Driven by air at up to 8 bar from either side, this piston moves a gripper's rod 12 mm up and down and is its own end stop. Datum: the lower stop face, Z up. Sizes in mm.
- Cylinder: honed 42 bore, flat roof at Z 19. Air for the upper side enters through the bore wall from Z 15.75 up, where a pocket 10 wide runs into the roof and leads it past the raised piston. The X-ring must stay below this inlet.
- Lower stop: a ring from 36 to 41.9 diameter at Z 0. Inside it a well goes down to Z -6.2.
- Rod: 11.97, its end at Z 1.75 when down, with a flat end face 11.2 across. Countersunk M6 screw from below, head 13.44, tightened to 7 Nm.
- Carries an X-ring 37.82 x 1.78, a slit guide ring 2.5 high and 1.5 thick, a ring magnet 35 x 28 x 2.5 on the upper side, and an O-ring 6 x 1.5 under the rod's end.
- The piston's metal must not touch the bore.
- Lubricated with grease; 800 a year.

The two stops are 19 mm apart and the stroke is 12, so the rim is 7 mm high. That leaves little depth for the screw head, so a 24 mm hub dips 3.5 mm into the well and holds it.

The piston is turned from 7075-T6, with rim, grooves and rod seat in one chucking so that they run true. The rim is 41.6 mm across, 0.2 mm off the bore all round; only the seal and guide ring touch. Both grooves have a 38.9 mm root, which squeezes the 1.78 mm ring to 1.55, or 13%. The X-ring has the lower groove: with the piston up, that ends at Z 14.9, 0.85 mm below the air inlet.

The magnet is glued into a recess, 0.3 mm below the crown, so it never hits the roof.

The rod bears on a narrow ring outside its O-ring. At 7 Nm, about 5.8 kN on 27 mm² gives some 220 MPa. Air at 8 bar adds up to 40 MPa: high, but about half of what 7075-T6 yields at.

The model, in CadQuery:

```python
"""Piston. Z 0 is the underside of the hub, 3.5 mm below the lower stop face when the piston is down.

RECESS_Z, SPIGOT_Z, PISTON_Z and ROOF_Z count from the gripper's underside instead.
"""

import cadquery as cq

PISTON_STROKE = 12
RECESS_Z = 5.5
SMALL_EDGE = 0.3
BORE = 42
ROOF_Z = 27.5
ROD = 12
SPIGOT_Z = RECESS_Z + 3
PISTON_D, HUB_D, HUB_HEIGHT = BORE - 0.4, 24, 3.5  # only the seal and the guide ring touch the bore
PISTON_Z = SPIGOT_Z - HUB_HEIGHT
PISTON_HEIGHT = ROOF_Z - PISTON_STROKE - PISTON_Z
RING_ROOT = 38.9
RING_Z = 4.4
RING_WIDTH = 2
BAND_Z = 7.2
BAND_WIDTH = 2.6
MAGNET_HEIGHT = 2.5
DISH_D = 35.3
DISH_Z = PISTON_HEIGHT - MAGNET_HEIGHT - 0.3  # floor of the recess in the crown
ROD_SEAT_Z = 5.25
SMALL_GLAND = 1.2
CENTRE_GLAND_D = 9.6
PISTON_HOLE, PISTON_HEAD, PISTON_SINK = 6.6, 13.44, 0.1  # for an ISO 10642 M6 screw


hub = cq.Workplane("XY").circle(HUB_D / 2).extrude(HUB_HEIGHT).faces("<Z").edges().chamfer(SMALL_EDGE)
piston = (
    cq.Workplane("XY", origin=(0, 0, HUB_HEIGHT))
    .circle(PISTON_D / 2)
    .extrude(PISTON_HEIGHT - HUB_HEIGHT)
    .edges("%CIRCLE")
    .chamfer(SMALL_EDGE)
    .union(hub)
)

# Grooves for the seal and the guide ring
for z, width in ((RING_Z, RING_WIDTH), (BAND_Z, BAND_WIDTH)):
    groove = cq.Workplane("XY", origin=(0, 0, z)).circle(BORE / 2).circle(RING_ROOT / 2).extrude(width)
    piston = piston.cut(groove)

# Recess for the magnet, seats for the rod and the centre ring
recess = (
    cq.Workplane("XZ")
    .polyline([
        (0, PISTON_HEIGHT),
        (DISH_D / 2 + SMALL_EDGE, PISTON_HEIGHT),
        (DISH_D / 2, PISTON_HEIGHT - SMALL_EDGE),
        (DISH_D / 2, DISH_Z),
        (ROD / 2 + SMALL_EDGE, DISH_Z),
        (ROD / 2, DISH_Z - SMALL_EDGE),
        (ROD / 2, ROD_SEAT_Z),
        (CENTRE_GLAND_D / 2, ROD_SEAT_Z),
        (CENTRE_GLAND_D / 2, ROD_SEAT_Z - SMALL_GLAND),
        (0, ROD_SEAT_Z - SMALL_GLAND),
    ])
    .close()
    .revolve(360, (0, 0), (0, 1))
)
piston = piston.cut(recess)
piston = (
    piston.faces("<Z")
    .workplane(origin=(0, 0, 0))
    .cskHole(PISTON_HOLE, PISTON_HEAD + 2 * PISTON_SINK, 90)
)

result = piston
```
